- One sheet of one stator tooth. Twelve tooth stacks, each 34 mm long, form the closed ring of a 100 W servo motor.
- Need: 816 a motor, 49 million a year.
- Rotor: ten-pole magnets, 20.0 across, about 1.0 T in the gap, up to 6,000 rpm, so the field alternates at up to 500 Hz.
- Frame: bore 33.95, shrunk over the finished ring with 0.05 of interference. It presses the segments together.
- Coil: 55 turns, 0.31 over the enamel, on each tooth, plus 0.25 of insulation against all iron. It is wound before the segments meet.
- End insulators: each has a 0.9 peg, 1.4 long, on the tooth's centre line, 15.5 from the motor's axis.
- The ring must hold together on a mandrel until the frame is on, and the sheets of a stack must hold together from the press onward.

Forty-nine million sheets a year mean a progressive die, and a stack nobody has to assemble. The sheets are 0.5 mm M400-50A, and 67 of a stack's 68 get two half-sheared pegs, 0.9 across and 0.2 high, which press into the next sheet with 0.01 of interference. With pegs on all 68, each stack would also lock onto the one before it in the die, and no separate 34 mm stacks would come out. So the end sheet, whose pegs would stand out of the stack, has two 0.9 holes right through in their place. Its neighbour's pegs press into these holes with the same 0.01. The die needs two piercing punches for them that come into action only for every 68th sheet. The program draws the sheet with pegs, and with END_SHEET set to True the end sheet.

The bore is 20.7, for a 0.35 air gap. With a sine-shaped field, a tooth pitch gathers the flux of 4.0 mm at 1.0 T; a 2.7 wide tooth then runs at about 1.5 T. The yoke carries half of that flux; it is thinnest at the joints, 1.6 mm, and runs there at about 1.25 T. What remains between them, from 10.9 to 14.9 radius, is winding room.

One side edge has a round rib of 0.68 and the other a groove of 0.70. Their centres lie 0.8 degrees past the joint, so the neck is narrower than the rib, and the ring holds in tension while it is on the mandrel. A 1.0 hole takes the insulator's peg. The second interlock sits 2.1 to the side of the centre line, clear of that hole.

The model, in OpenSCAD:

```openscad
/* Lamination. */

$fn = 96;
eps = 0.01;

TEETH = 12;
LAMINATION_T = 0.5;
STATOR_D = 34;
STATOR_BORE = 20.7;
TOOTH_W = 2.7;
SHOE_W = 4.2;
SHOE_Y = 10.9;
YOKE_Y = 14.9;
SLOT_R = 0.4;
// rib and groove stand this far past the joint, so that they hold in tension
RIB_R = 16.2;
RIB_D = 0.7;
RIB_PLAY = 0.02;
RIB_ANGLE = 0.8;
// half-sheared pegs lock each sheet in the next
INTERLOCKS = [[0, 11.8], [2.1, 15.85]];
INTERLOCK_D = 0.9;
INTERLOCK_H = 0.2;
INTERLOCK_PRESS = 0.01;
END_SHEET = false;  // true draws the one sheet in 68 that is pierced right through, so that its stack comes free of the one before it
PEG_Y = 15.5;
PEG_D = 1;
TOOTH_ANGLE = 360 / TEETH;

function polar(r, angle) = [r * cos(angle), r * sin(angle)];

module discs(d, h, points) {
    for (p = points)
        translate(p) cylinder(d = d, h = h);
}

module tooth_outline() {
    edge = tan(TOOTH_ANGLE / 2);
    // round the inner corners where the tooth meets shoe and yoke
    offset(r = -SLOT_R) offset(delta = SLOT_R)
        polygon([
            [-SHOE_W / 2, STATOR_BORE / 3], [SHOE_W / 2, STATOR_BORE / 3],
            [SHOE_W / 2, SHOE_Y], [TOOTH_W / 2, SHOE_Y],
            [TOOTH_W / 2, YOKE_Y], [YOKE_Y * edge, YOKE_Y],
            [STATOR_D * edge, STATOR_D], [-STATOR_D * edge, STATOR_D],
            [-YOKE_Y * edge, YOKE_Y], [-TOOTH_W / 2, YOKE_Y],
            [-TOOTH_W / 2, SHOE_Y], [-SHOE_W / 2, SHOE_Y]
        ]);
}

module lamination_outline() {
    difference() {
        union() {
            difference() {
                intersection() {
                    tooth_outline();
                    circle(d = STATOR_D, $fn = 360);
                }
                circle(d = STATOR_BORE, $fn = 360);
            }
            translate(polar(RIB_R, 90 + TOOTH_ANGLE / 2 + RIB_ANGLE))
                circle(d = RIB_D - RIB_PLAY);
        }
        translate(polar(RIB_R, 90 - TOOTH_ANGLE / 2 + RIB_ANGLE))
            circle(d = RIB_D);
    }
}

module lamination() {
    difference() {
        union() {
            linear_extrude(LAMINATION_T) lamination_outline();
            if (!END_SHEET)
                translate([0, 0, LAMINATION_T - eps])
                    discs(INTERLOCK_D + INTERLOCK_PRESS, INTERLOCK_H + eps, INTERLOCKS);
        }
        translate([0, PEG_Y, -eps])
            cylinder(d = PEG_D, h = LAMINATION_T + 2 * eps);
        translate([0, 0, -eps])
            discs(INTERLOCK_D, END_SHEET ? LAMINATION_T + 2 * eps : INTERLOCK_H + eps, INTERLOCKS);
    }
}

lamination();
```
